- Outer ring of a miniature outrunner's spinning bell. It closes the magnetic circuit behind the magnets and holds them against spin.
- Heights in mm above the motor's mounting face.
- Twelve arc magnets inside, alternating poles: outer radius 3.99, 1.5 wide, from height 3.9 to 6.1.
- A cap closes the top: its spigot, 7.98 across, reaches from 7.0 down to 5.7, and its 8.8 rim rests at 7.0.
- Below, fixed screw tips reach height 2.0.
- Speed: up to 130,500 rpm unloaded on a full cell.
- Every tenth of a gram counts, as the craft weighs 28 g.
- 80,000 a year, used indoors.

The ring must carry flux, so it is steel. A free-cutting grade, turned from tube in one chucking, suits a part that is all bore and faces. It is blackened against rust.

The 8.0 mm bore leaves 0.01 mm a side for glue at the magnets and at the cap. The outside matches the cap's 8.8 mm rim, which makes the wall 0.4 mm. Half a magnet's width, 0.75 mm, sends its flux through that wall, so a gap field of about 1 T becomes 1.9 T in the steel. That is close to saturation, and I accept it for a ring of only 0.29 g.

At 130,500 rpm the ring and its magnets give about 35 MPa of hoop stress, which is harmless.

It runs from height 3.5 to 7.0, so it overlaps the magnets by 0.4 mm below and stays 1.5 mm above the screw tips. A 0.1 mm chamfer in the upper mouth leads the cap's spigot in.

The model, in CadQuery:

```python
"""Flux ring."""

import cadquery as cq

SMALL_LEAD_IN = 0.1
BELL_D, RING_BORE, RING_BOTTOM, RING_TOP = 8.8, 8, 3.5, 7

ring = (
    cq.Workplane("XY")
    .workplane(offset=RING_BOTTOM)
    .circle(BELL_D / 2)
    .circle(RING_BORE / 2)
    .extrude(RING_TOP - RING_BOTTOM)
    .faces(">Z")
    .edges(cq.selectors.RadiusNthSelector(0))
    .chamfer(SMALL_LEAD_IN)
)

result = ring
```
